- The moving half of the left telescopic column under a conveyor. It is set by hand over 150 mm and held by friction.
- Datum: centre of the post's foot, z up, y along the belt.
- Post: 72 mm (along y) × 24 mm, 237 mm tall. A rib 30 mm wide stands 3 mm proud on the face toward the machine's middle. The +y edge has a T-slot with a nut for two M8 screws, 26 mm apart.
- Tilt joint on top: its 85 × 32 mm flange sits at z = 259 mm at the lowest setting. A 72.5 × 24.5 mm tenon reaches 22 mm down, with M6 threads at y = ±26 mm, 11 mm below the flange, facing the machine's middle.
- Fingers: at least 25 mm free above the foot at the lowest setting.
- Load: 600 N down, 125 N m tipping along y.
- Oily surroundings. 100 a year.

The sleeve must slide on the post, then grip it without slipping. A C-shaped aluminium extrusion does this; its 32 mm mouth lets the post's rib pass. The outside, 85 × 32 mm, matches the joint's flange.

The inside is 73 × 24.8 mm, which leaves 1 and 0.8 mm for the tolerances of both profiles. The clamp screws take up the play by drawing the post against the +y wall, 6.5 mm thick.

- **Grip:** two M8 screws at 4 kN, with friction 0.15, hold 1,200 N against 600.
- **Length:** 234 mm keeps the 25 mm for fingers. At the highest setting 62 mm still overlap the post.
- **Clamp holes:** 16 and 42 mm above the lower end. Their 8 kN acts 29 mm up, so the post lifts off the wall only at 8,000 × 0.029 = 232 N m, against 125.
- **Top holes:** two of 6.6 mm, for screws that draw the tenon against the lips.

It is tumbled to take off burrs, then anodised.

The model, in build123d:

```python
"""Left sleeve. z = 0 is its lower end, 25 mm above the post's foot at the lowest setting; x runs toward the machine's middle."""

from build123d import *

CLEAR = {4: 4.5, 5: 5.5, 6: 6.6, 8: 9, 10: 11, 16: 17.5}  # clearance holes
DIE_R = 1  # small corners of the extrusions
POST_W = 72
POST_T = 24
SLEEVE_W = 85
SLEEVE_T = 32
SLEEVE_L = 234
SLEEVE_R = 2.5
SLEEVE_MOUTH = 32
SLEEVE_ROOM_W, SLEEVE_ROOM_T = POST_W + 1, POST_T + 0.8  # takes the tolerances of both extrusions, EN 12020-2
TENON_L = 22
TENON_SCREW_Y = 26
CLAMP_Z, CLAMP_PITCH = 16, 26  # clamp screws above the sleeve's lower end
CLAMP_ZS = (CLAMP_Z, CLAMP_Z + CLAMP_PITCH)
SIDES = (1, -1)  # both ways along y
UP = (Align.CENTER, Align.CENTER, Align.MIN)
CUT = Mode.SUBTRACT


def facing(point, way, x_dir=None):
    """A place at point whose z axis runs along way."""
    return Plane(origin=point, z_dir=way, x_dir=x_dir).location


def area(x0, x1, y0, y1, radius=0):
    """A rectangle between two pairs of coordinates."""
    with BuildSketch() as sketch:
        with Locations(((x0 + x1) / 2, (y0 + y1) / 2)):
            if radius:
                RectangleRounded(x1 - x0, y1 - y0, radius)
            else:
                Rectangle(x1 - x0, y1 - y0)
    return sketch.sketch


def sleeve_outline():
    return area(-SLEEVE_T / 2, SLEEVE_T / 2, -SLEEVE_W / 2, SLEEVE_W / 2, SLEEVE_R)


def sleeve_section():
    """A C that lies against the post on its clamp side (+y)."""
    with BuildSketch() as section:
        add(sleeve_outline())
        add(area(-SLEEVE_ROOM_T / 2, SLEEVE_ROOM_T / 2, POST_W / 2 - SLEEVE_ROOM_W, POST_W / 2, DIE_R), mode=CUT)
        add(area(-SLEEVE_T, 0, -SLEEVE_MOUTH / 2, SLEEVE_MOUTH / 2), mode=CUT)
    return section.sketch


def make_right_sleeve():
    with BuildPart() as sleeve:
        extrude(sleeve_section(), amount=SLEEVE_L)
        with Locations(*[facing((0, 0, z), (0, 1, 0)) for z in CLAMP_ZS]):
            Cylinder(CLEAR[8] / 2, SLEEVE_W, align=UP, mode=CUT)
        with Locations(*[facing((0, e * TENON_SCREW_Y, SLEEVE_L - TENON_L / 2), (-1, 0, 0)) for e in SIDES]):
            Cylinder(CLEAR[6] / 2, SLEEVE_T, align=UP, mode=CUT)
    return sleeve.part


piece = make_right_sleeve()
plane = Plane.YZ

with BuildPart() as other:
    add(piece)
    mirror(about=plane, mode=Mode.REPLACE)

result = other.part
```
